Twelve small springs preload the rear bearings of a router spindle with 685 N, and something has to spread their push evenly over the first bearing's outer ring. With that bearing's front face as datum, the springs (6 mm across, on a 43 mm circle) end 4 mm ahead of it. The bearing may be touched only outside 45 mm. All this sits in a 52.02 mm steel bore whose solid floor is 4.15 mm ahead of the datum; when a cutter pulls too hard, the part must meet that floor and stop the shaft. The shaft inside is 31 mm and turns. The lengths of the parts in the stack vary, yet the 0.15 mm of travel has to be right on each of 2,000 spindles a year.

A flat, stiff washer does both jobs, pushing and stopping. Its thickness is the one size that can correct the whole stack, so I make it easy to grind: two parallel faces, C45, turned and left soft. The nominal thickness is 4 mm, and each ring is ground to its own spindle after the stack is measured. Grinding only makes it thinner, though, and some spindles need it thicker than 4 mm. Four lengths set the gap (shaft, front housing, water jacket and rear seat); with each held to ±0.1 mm, a ring may need up to 0.4 mm more. Without it, the shaft could travel 0.55 mm instead of 0.15 mm. So the program draws the blank, turned 4.5 mm thick, with the extra 0.5 mm on the springs' face. Even the thickest ring, 4.4 mm, then has 0.1 mm to grind off. The springs' face is the one to grind, and its edges are broken again afterwards.

Toward the bearing, only a rim from 45 mm outward stands proud. The rest is cut back 0.5 mm, so it stays off the bearing's cage and inner ring. Under the springs' load the rim presses with less than 2 N/mm².

The outside is 51.8 mm, which leaves 0.11 mm a side to slide freely in the bore. The 35 mm hole clears the shaft by 2 mm and still leaves steel under the whole width of the springs, which reach in to 37 mm. The ring is blackened.

CAD program (FreeCAD, mm):

```python
"""Thrust ring. Spreads the springs' push over the outer ring of the first rear bearing, and stops a pull on the tool.

Drawn as the turned blank, before it is ground to its own spindle. z = 0 is the face toward the springs
after grinding to the nominal 4 mm; the bearing's front face, the brief's datum, lies at z = 4.
"""

import FreeCAD as App
import Part
from FreeCAD import Vector

EDGE = 0.5
SEAM = 0.2  # the smallest chamfers and gaps
REAR_OD = 52
REAR_OUTER_D = 45
THRUST_ID, THRUST_L = 35, 4
STOCK = 0.5  # to grind off the springs' face; 0 draws the ring as a nominal spindle has it


def half_section(*corners):
    """The face of a turned piece. A corner is (diameter, z) or (diameter, z, chamfer)."""
    points = [Vector(d / 2, 0, z) for d, z, *_ in corners]
    outline = []
    for i, (point, corner) in enumerate(zip(points, corners)):
        if len(corner) == 3:
            size = corner[2]
            for neighbour in (points[i - 1], points[(i + 1) % len(points)]):
                outline.append(point + (neighbour - point).normalize() * size)
        else:
            outline.append(point)
    return Part.Face(Part.makePolygon(outline + outline[:1]))


outside = REAR_OD - SEAM
thrust = half_section((THRUST_ID, -STOCK, SEAM), (outside, -STOCK, SEAM), (outside, THRUST_L, SEAM), (REAR_OUTER_D, THRUST_L),
                      (REAR_OUTER_D, THRUST_L - EDGE), (THRUST_ID, THRUST_L - EDGE)
                      ).revolve(Vector(0, 0, 0), Vector(0, 0, 1), 360)

result = thrust
Part.show(result)
```
